- Ties one handle to the round body of a hand-guided lifting head. A second one faces it on the other side.
- Body: 125 mm outside diameter. Three M6 threads at one height, at −75°, 0° and +75° from the handle's centreline, lie just below the surface.
- Handle: two level legs of 18 mm tube, 52 mm to each side of the centreline, at the height of the threads. They are joined to this piece for good.
- Someone leans on the handle's end with 250 N, 291 mm from the body's axis. Each leg then brings about 31 N m.
- Gloved hands work nearby; wet clay.
- 60 a year.

The legs need a curved steel seat to be welded to, and 60 a year do not pay for a tool. A strip laser-cut with its holes and then rolled to the body does it.

It covers 167°, not 180°. The gap of about 14 mm at each side keeps the two halves apart, so each is drawn fully onto the body by its own screws.

The height of 25 mm leaves 3.5 mm above and below an 18 mm leg for the weld. Thickness comes from twist. The legs land about 50° round, and the screw at 75° takes two thirds of a leg's 31 N m, or 21 N m. If all of it twists the strip, 5 mm gives 21,000 / 182 = 115 MPa of shear. At 4 mm it would be about 175, and S355 yields in shear at about 205. Corners are rounded to 2 mm for the hands.

CAD program (FreeCAD, mm):

```python
"""Collar half."""

import math
import FreeCAD as App
import Part
from FreeCAD import Vector

M6_FREE = 6.6
BODY_D = 125
COLLAR_H, COLLAR_T, COLLAR_CORNER_R, COLLAR_ARC, COLLAR_SCREWS = 25, 5, 2, 167, (-75, 0, 75)  # thick enough for a hand's full force on the handle's end
COLLAR_R = BODY_D / 2 + COLLAR_T


def polar(r, angle):
    return r * math.cos(math.radians(angle)), r * math.sin(math.radians(angle))


profile = Part.Face(Part.makePolygon([
    Vector(COLLAR_R - COLLAR_T, 0, -COLLAR_H / 2),
    Vector(COLLAR_R - COLLAR_T, 0, COLLAR_H / 2),
    Vector(COLLAR_R, 0, COLLAR_H / 2),
    Vector(COLLAR_R, 0, -COLLAR_H / 2),
    Vector(COLLAR_R - COLLAR_T, 0, -COLLAR_H / 2),
]))
profile.rotate(Vector(0, 0, 0), Vector(0, 0, 1), -COLLAR_ARC / 2)
collar = profile.revolve(Vector(0, 0, 0), Vector(0, 0, 1), COLLAR_ARC)

corners = [e for e in collar.Edges if abs(e.Length - COLLAR_T) < 0.01]
collar = collar.makeFillet(COLLAR_CORNER_R, corners)

for a in COLLAR_SCREWS:
    collar = collar.cut(Part.makeCylinder(M6_FREE / 2, BODY_D, Vector(0, 0, 0), Vector(*polar(1, a), 0)))

result = collar
Part.show(result)
```
